One side wall of a welded robot column, 260 mm square outside and 2,000 mm high. It closes the box and lets cables out. Positions are x from the column's centre line toward its front, and height from its foot.

- The front wall's inner face is at x = 109, and the column's rear face at x = -130. The wall is welded to front, back, foot flange and cap.
- Cable grommets: a 70 mm hole at (66, 1,280) and a 32 mm hole at (0, 405).
- M6 threads for a cable chain at (56, 875) and (14, 1,235), and for an earth lug at (-70, 355).
- The column carries 13.4 kN m of bending toward the front and 10 kN m of twist.
- Indoor welding hall, painted. One column a machine, 30 machines a year.

The wall fills the space from the rear face to the front wall, so it is a flat plate 239 mm wide and 2,000 long. I choose 10 mm S355.

In a closed box of about 250 x 245 mm between mid-walls, 10 kN m of twist gives 10 x 10⁶ / (2 x 250 x 245 x 10) = 8 MPa of shear. Beside the 70 mm hole, 169 of the 239 mm remain, so the mean rises to about 12 MPa. A box with all four walls at 10 mm sees 17 MPa in bending. Both are low, which suits a column that must be stiff more than strong.

Laser cutting gives the outline and both cable holes at once. The M6 holes go through and have 10 mm of thread, enough for a chain bracket or an earth lug without welded nuts. They are tapped after welding, so heat and spatter don't spoil them.

CAD program (build123d, mm):

```python
"""Column port side. y runs up from its foot; the side toward the cable chain has the ports."""

from build123d import *

PLATE_Z = 350
PLATE_T = 30
PLATE_TOP = PLATE_Z + PLATE_T
DRUM_BASE_T = 30
DRUM_H = 84
DRUM_TOP_T = 30
FACED = 2
DRUM_Z = PLATE_TOP + DRUM_BASE_T
RING_Z = DRUM_Z + DRUM_H + DRUM_TOP_T - FACED
RING_H = 80
FLANGE_T = 25
COLUMN = 260
COLUMN_WALL = 10
COLUMN_FRONT_T = 21
COLUMN_L = 2000
COLUMN_Z, COLUMN_FACE = RING_Z + RING_H - FACED + FLANGE_T, COLUMN / 2
DUCT_W = 66
DUCT_X = 99
DUCT_ENTRY_X = 24
DUCT_SCREWS = [(DUCT_X - DUCT_W / 2 - 10, 1500), (DUCT_ENTRY_X - 10, 1860)]
SMALL_BUSH = (32, 26)
BIG_BUSH = (70, 64)
COLUMN_PORTS, COLUMN_EARTH = [(66, 1905, BIG_BUSH[0]), (0, 1030, SMALL_BUSH[0])], (-70, 980)  # x, z and diameter of the cable holes in the side
X, Y, Z = Vector(1, 0, 0), Vector(0, 1, 0), Vector(0, 0, 1)
HANG = (Align.CENTER, Align.CENTER, Align.MAX)
CUT = Mode.SUBTRACT


def facing(point, way):
    """The plane at a point whose normal is that way."""
    return Plane(Vector(point), x_dir=Y if abs(way.X) > 0.99 else X if abs(way.X) < 0.01 else Z.cross(way), z_dir=way)


def bore(points, way, d, depth):
    """Holes that go in at the points of a face which looks that way."""
    with Locations(*[facing(p, way) for p in points]):
        Cylinder(d / 2, depth, align=HANG, mode=CUT)


def block(x0, x1, y0, y1, z0, z1, mode=Mode.ADD):
    with Locations(((x0 + x1) / 2, (y0 + y1) / 2, (z0 + z1) / 2)):
        Box(abs(x1 - x0), abs(y1 - y0), abs(z1 - z0), mode=mode)


ports = True

with BuildPart() as plate:
    block(-COLUMN_FACE, COLUMN_FACE - COLUMN_FRONT_T, 0, COLUMN_L, 0, COLUMN_WALL)
    if ports:
        for x, z, d in COLUMN_PORTS + [(x, z, 6) for x, z in (*DUCT_SCREWS, COLUMN_EARTH)]:
            bore([(x, z - COLUMN_Z, COLUMN_WALL)], Z, d, COLUMN_WALL)

result = plate.part
```
